This shaft turns a tool table, driven by two racks on opposite sides. Heights are from the machine's mounting face.

- Racks: module 0.8, 20 degrees, pitch lines 8.8 mm from the axis, centred at 18 mm, 11.5 mm wide at the tooth tips.
- Foot bearing: 15 x 24 x 5, from 3 to 8 mm; the shaft must float in it.
- Top bearing: 25 x 37 x 7, from 35.5 to 42.5 mm; it locates the shaft both ways.
- The table sits on top at 44.5 mm with six M4 x 8 screws on a 17 mm circle, 4.5 mm of each reaching into the shaft, and a 2.5 mm dowel at radius 9.5.
- An 8 mm hose bundle passes through the middle.

The shaft goes in from above, through a 33 mm opening down to 33 mm, then 24.6 mm. Torque reaches 5.46 N m. In a hard stop one rack pushes with 710 N and the other with 173 N, both the same way. The space is greased and dry. We build 5,000 a year.

A pitch radius of 8.8 mm at module 0.8 means 22 teeth. With 710 N on 11.5 mm of shared width, the tooth root sees 710 / (11.5 x 0.8 x 0.33) = 234 MPa, so I take 42CrMo4 and induction harden the teeth. The blank is turned, the teeth hobbed and the journals ground.

The hollow is 9 mm. Above the teeth the shaft narrows to 15 mm, below their 15.6 mm root, for 10 mm of height: the cutter runs out there. That neck is the thinnest part of the torque path, and 5.46 N m gives only about 10 MPa of shear in it.

A 28 mm collar carries the top bearing's inner ring, which is pressed on a head 0.015 mm oversize. The foot journal is 0.01 mm under 15 mm, so it floats. The head holds six M4 threads and the dowel hole between the hollow and its 25 mm rim. The 19.2 mm gear passes the 24.6 mm opening.

CAD program (build123d, mm):

```python
"""Pinion."""

from math import acos, cos, degrees, pi, radians, sin, tan
from build123d import *

M4 = (4, 0.7, 3.3)
EDGE, LEAD_IN = 0.3, 0.5  # chamfers on edges and hole mouths, and on seats
PIN_PRESS = 0.02
REAM_STOCK, REAM_RUN_OUT = 0.2, 0.6
CENTRING_DEPTH = 3
BORE_Z = 18
MODULE, TEETH, PRESSURE_ANGLE, BACKLASH = 0.8, 22, 20, 0.04
PITCH_R, TOOTH_PITCH = MODULE * TEETH / 2, pi * MODULE
TIP_R, ROOT_R = PITCH_R + MODULE, PITCH_R - 1.25 * MODULE
FACE_W = 12
UPPER_BEARING = (25, 37, 7)
UPPER_Z = 35.5
LOWER_BEARING = (15, 24, 5)
LOWER_Z = CENTRING_DEPTH
LOWER_TOP = LOWER_Z + LOWER_BEARING[2]
HEAD_PRESS = 0.015
JOURNAL_PLAY = 0.01
HEAD_D, JOURNAL_D = UPPER_BEARING[0] + HEAD_PRESS, LOWER_BEARING[0] - JOURNAL_PLAY  # m5 and g5
SHOULDER_Z = LOWER_TOP + 0.5  # clear of the lower bearing
HEAD_TOP, COLLAR_D, COLLAR_Z, NECK_D, SHOULDER_D, HOLLOW_D = 44.5, 28, 34, 15, 17, 9
GEAR_BOTTOM, GEAR_TOP = BORE_Z - FACE_W / 2, BORE_Z + FACE_W / 2
NECK_R, COLLAR_CHAMFER = 0.8, 1  # the neck is run-out for a shaper cutter or a hob of 24 at most
HEAD_THREAD_DEPTH = 6
SLOT_ANGLE = -112.5
HUB_PCD, HUB_SCREW_COUNT = 17, 6
HUB_PIN_D = 2.5
HUB_PIN_R = 9.5
HUB_PIN_DEPTH = 5
HANGING = (Align.CENTER, Align.CENTER, Align.MAX)


def polar(radius, angle):
    return radius * cos(radians(angle)), radius * sin(radians(angle))


def hole_circle(diameter, count, start=0):
    return [polar(diameter / 2, start + k * 360 / count) for k in range(count)]


HUB_SCREWS = hole_circle(HUB_PCD, HUB_SCREW_COUNT, SLOT_ANGLE)
HUB_PIN = polar(HUB_PIN_R, SLOT_ANGLE + 180 / HUB_SCREW_COUNT)


def level(z):
    return Plane.XY.offset(z)


def spots(plane, points, z=0):
    """Places on a face, z above it."""
    return [plane.location * Pos(x, y, z) for x, y in points]


def drill_depth(thread, depth):
    """The tap drill's full diameter goes this deep for a blind thread."""
    return depth + 1.6 * thread[1]


def chamfered_hole(diameter, depth, edge=EDGE, angle=90):
    CounterSinkHole(diameter / 2, diameter / 2 + edge, depth, angle)


def plain_hole(diameter, depth):
    Cylinder(diameter / 2, depth, align=HANGING, mode=Mode.SUBTRACT)


def tapped_hole(thread, depth):
    chamfered_hole(thread[0], depth)
    plain_hole(thread[2], drill_depth(thread, depth))


def reamed_hole(diameter, depth):
    chamfered_hole(diameter, depth)
    plain_hole(round(diameter - REAM_STOCK, 1), depth + REAM_RUN_OUT)


def turned_section(corners):
    """Half section about z through the corners (diameter, z), or (diameter, z, chamfer)."""
    with BuildSketch(Plane.XZ) as section:
        Polygon(*[(d / 2, z) for d, z, *_ in corners], align=None)
        for d, z, size in (corner for corner in corners if len(corner) == 3):
            chamfer(section.vertices().sort_by_distance((d / 2, z, 0))[0], size)
    return section.sketch


def tooth_gaps():
    """The gaps between the pinion's involute teeth; a tooth stands on +x."""
    base_r = PITCH_R * cos(radians(PRESSURE_ANGLE))

    def involute(r):
        return degrees(tan(acos(base_r / r)) - acos(base_r / r))

    def half_gap(r):
        return degrees((TOOTH_PITCH / 2 + BACKLASH) / (2 * PITCH_R)) + involute(r) - involute(PITCH_R)

    radii = [base_r + (TIP_R + MODULE / 8 - base_r) * k / 5 for k in range(6)]
    right, left = ([polar(r, side * half_gap(r)) for r in radii] for side in (-1, 1))
    with BuildSketch() as gap:
        with BuildLine():
            Spline(*right)
            Line(right[-1], left[-1])
            Spline(*left[::-1])
            Polyline(left[0], polar(ROOT_R, half_gap(base_r)), polar(ROOT_R, -half_gap(base_r)), right[0])
        make_face()
    with BuildSketch() as gaps, PolarLocations(0, TEETH, 180 / TEETH):
        add(gap.sketch)
    return gaps.sketch


section = turned_section([
    (HOLLOW_D, LOWER_Z, EDGE), (JOURNAL_D, LOWER_Z, LEAD_IN), (JOURNAL_D, SHOULDER_Z), (SHOULDER_D, SHOULDER_Z),
    (SHOULDER_D, GEAR_BOTTOM), (2 * TIP_R, GEAR_BOTTOM, LEAD_IN), (2 * TIP_R, GEAR_TOP), (NECK_D, GEAR_TOP),
    (NECK_D, COLLAR_Z), (COLLAR_D, COLLAR_Z, COLLAR_CHAMFER), (COLLAR_D, UPPER_Z), (HEAD_D, UPPER_Z),
    (HEAD_D, HEAD_TOP, LEAD_IN), (HOLLOW_D, HEAD_TOP, EDGE)])
with BuildPart() as pinion:
    revolve(section, Axis.Z)
    fillet(pinion.edges().sort_by_distance((0, NECK_D / 2, COLLAR_Z))[0], NECK_R)
    extrude(level(SHOULDER_Z) * tooth_gaps(), GEAR_TOP - SHOULDER_Z, dir=(0, 0, 1), mode=Mode.SUBTRACT)
    with Locations(spots(level(HEAD_TOP), HUB_SCREWS)):
        tapped_hole(M4, HEAD_THREAD_DEPTH)
    with Locations((*HUB_PIN, HEAD_TOP)):
        reamed_hole(HUB_PIN_D - PIN_PRESS, HUB_PIN_DEPTH)

result = pinion.part
```
